Gear oil must not seep past the flat steel cover under an indexer's case, and this seal lies between the two. The cover measures 162 x 142 mm with 23 mm corner radii, over an opening of 132 x 112 mm with 8 mm radii; ten M5 screws pass through the rim, from the opening's centre at x ±24, y ±63; x ±69, y ±58; and x ±73, y 0. The oil stands about 90 mm deep without pressure, the joint is opened now and then for service, and the yearly need is 400.

A soft flat seal suits a flat cover on a flat rim, because it follows small unevenness at a low screw force. Nitrile rubber stands up to gear oil, and unlike a bead of sealant it comes away clean when the cover is taken off.

The sheet is 1 mm thick and is squeezed to about 0.85 mm. That is enough to close the joint against a small head of oil without pushing the rubber out between the screws.

It follows the cover's outline and the opening's edge, which gives a band 15 mm wide with the screw holes inside it. The holes are 5.5 mm, so the screws hold the gasket in place during fitting. At 400 a year it is laser cut from sheet, and no cutting die has to be paid for.

The part in OpenSCAD (millimetres):

```openscad
// Gasket.

$fn = 96;

HATCH = [132, 112];
HATCH_R = 8;
PLATE_RIM = 15;
PLATE_HOLE = 5.5;
GASKET_T = 1;
PLATE_SCREWS = [for (i = [-1, 1], p = [[24, -63], [69, -58], [73, 0], [69, 58], [24, 63]]) [i * p[0], p[1]]];

module rounded_rectangle(size, r) {
    offset(r = r)
        square([size[0] - 2 * r, size[1] - 2 * r], center = true);
}

module bottom_plate_profile() {
    difference() {
        rounded_rectangle([HATCH[0] + 2 * PLATE_RIM, HATCH[1] + 2 * PLATE_RIM], HATCH_R + PLATE_RIM);
        for (p = PLATE_SCREWS)
            translate(p)
                circle(r = PLATE_HOLE / 2);
    }
}

module gasket() {
    linear_extrude(height = GASKET_T)
        difference() {
            bottom_plate_profile();
            rounded_rectangle(HATCH, HATCH_R);
        }
}

gasket();
```
